Four hoses bring oil to a rotating grapple: two for gripping (220 bar, 30 L/min) and two for the slew motor (140 bar, 10 L/min). One block shall connect them inside the head.

Datum: the middle of its joint face with the rotary union, y across and z up.
- Union ports: 8 mm, at (-14, 11) and (14, -11), sealed by O-rings 11 × 2.5. Tapped M10 holes at (25, 15) and (-25, -15).
- Hose studs enter opposite the union: M16 × 1.5 for gripping, in line with the union ports, and M14 × 1.5 for turning, at y = ±44, z = 0.
- Two motor pipes come from above, 22 mm from the joint face at y = ±44, on M14 × 1.5 studs.
- A two-way relief cartridge, M22 × 1.5, links the motor lines. It enters from the -y end. Its body needs a 19 mm chamber to 37 mm deep, its nose seal a 13 mm land to 48 mm.
- Room: 100 mm from the union, 60 mm down, 90 mm up.
- 300 a year.

The gripping oil only has to pass through, so its two 8 mm ways run straight from hose stud to union port. The motor oil turns upwards at y = ±44.

I mill the block from S355 bright flat bar, 60 × 150 × 60 mm, and zinc it. Bright bar needs facing on three sides only.

The cartridge lies along the block, 22 mm behind the joint face at z = 0. One motor line opens into its 19 mm chamber. The other reaches its nose through a 6 mm way drilled from both ends and plugged with M12 × 1.5. That way passes 4 mm clear of the gripping ways at z = ±11. The cavity is cut in one set-up with its face, so thread, chamber and reamed land share an axis.

Two M10 screws hold the block. Each 16 mm O-ring recess pushes with 201 mm² × 22 N/mm² = 4.4 kN, so each screw carries 4.4 kN at most. Their heads are sunk 12 mm.

The part in build123d (millimetres):

```python
"""Valve block."""

from collections import namedtuple
from math import radians, tan
from build123d import *

Drill = namedtuple("Drill", "at along d depth tap pitch tap_depth", defaults=(0, 0, 0))
FINE = 1.5  # pitch of all oil ports, ISO 9974
X, Y, Z = Vector(1, 0, 0), Vector(0, 1, 0), Vector(0, 0, 1)


def oil_port(at, along, m, deep=13):
    return Drill(at, along, m - FINE, deep + 3, m, FINE, deep)


GALLERY = 11
JAW_PORTS, TURN_PORTS, VALVE_SCREWS = [(-14, GALLERY), (14, -GALLERY)], (-44, 44), [(25, 15), (-25, -15)]
VALVE_T, VALVE_W, VALVE_H, RELIEF_X, VALVE_SINK = 60, 150, 60, -22, 12
JAW_M, TURN_M, RELIEF_M, OIL_WAY = 16, 14, 22, 8
RELIEF_CHAMBER, RELIEF_LAND = (19, 37), (13, 48)  # the cartridge's cavity: diameter and depth; a 60 degree cone leads its nose seal into the reamed land
PLUG_M = 12
FACE_SEAL_D, FACE_SEAL_DEPTH = 16, 1.9
VALVE_PLUG = oil_port((RELIEF_X, VALVE_W / 2, 0), -Y, PLUG_M)
VALVE_FACE_HOLES = [*[oil_port((-VALVE_T, y, z), X, JAW_M) for y, z in JAW_PORTS], *[Drill((-VALVE_T, y, z), X, OIL_WAY, VALVE_T + 1) for y, z in JAW_PORTS],
                    *[oil_port((-VALVE_T, y, 0), X, TURN_M) for y in TURN_PORTS], *[Drill((-VALVE_T, y, 0), X, OIL_WAY, VALVE_T + RELIEF_X) for y in TURN_PORTS],
                    *[Drill((-VALVE_T, y, z), X, 11, VALVE_T + 1) for y, z in VALVE_SCREWS]]
RELIEF_PORT = oil_port((RELIEF_X, -VALVE_W / 2, 0), Y, RELIEF_M, 15)
VALVE_CROSS_HOLES = [*[oil_port((RELIEF_X, y, VALVE_H / 2), -Z, TURN_M) for y in TURN_PORTS], *[Drill((RELIEF_X, y, VALVE_H / 2), -Z, OIL_WAY, VALVE_H / 2) for y in TURN_PORTS],
                     VALVE_PLUG, Drill((RELIEF_X, RELIEF_LAND[1] - VALVE_W / 2, 0), Y, 6, 46), Drill((RELIEF_X, VALVE_W / 2, 0), -Y, 6, 59)]


def half_section(points):
    """The half section of a turned piece about z, from (diameter, z) corners."""
    with BuildSketch(Plane.XZ) as sketch:
        Polygon(*[(d / 2, z) for d, z in points], align=None)
    return sketch.sketch


def drill(holes):
    """Drills and taps these holes in the part that is being built."""
    for h in holes:
        mouth = [(h.tap, -2), (h.tap, h.tap_depth), (h.d, h.tap_depth)] if h.tap else [(h.d, -2)]
        section = half_section([(0, -2), *mouth, (h.d, h.depth), (0, h.depth + 0.3 * h.d)])
        place = Plane(h.at, z_dir=h.along)
        revolve(place.location * section, Axis(h.at, h.along), mode=Mode.SUBTRACT)


def solid_section(profile):
    return half_section([(0, profile[0][1]), *profile, (0, profile[-1][1])])


def relief_cavity():
    """(diameter, depth) corners below the thread."""
    (chamber, floor), (land, end) = RELIEF_CHAMBER, RELIEF_LAND
    lead = 1 / tan(radians(30))
    return [(chamber, 0), (chamber, floor), (land + 2, floor), (land, floor + lead), (land, end), (land - 0.5, end), (land - 0.5, end + 1.5)]


cavity = Plane(RELIEF_PORT.at, z_dir=RELIEF_PORT.along)
with BuildPart() as block:
    Box(VALVE_T, VALVE_W, VALVE_H, align=(Align.MAX, Align.CENTER, Align.CENTER))
    with BuildSketch(Plane.YZ):
        with Locations(*JAW_PORTS):
            Circle(FACE_SEAL_D / 2)
    extrude(amount=-FACE_SEAL_DEPTH, mode=Mode.SUBTRACT)
    with BuildSketch(Plane.YZ.offset(-VALVE_T)):
        with Locations(*VALVE_SCREWS):
            Circle(18 / 2)
    extrude(amount=VALVE_SINK, mode=Mode.SUBTRACT)
    revolve(cavity.location * solid_section(relief_cavity()), Axis(RELIEF_PORT.at, RELIEF_PORT.along), mode=Mode.SUBTRACT)
    drill([*VALVE_FACE_HOLES, RELIEF_PORT, *VALVE_CROSS_HOLES])

result = block.part
```
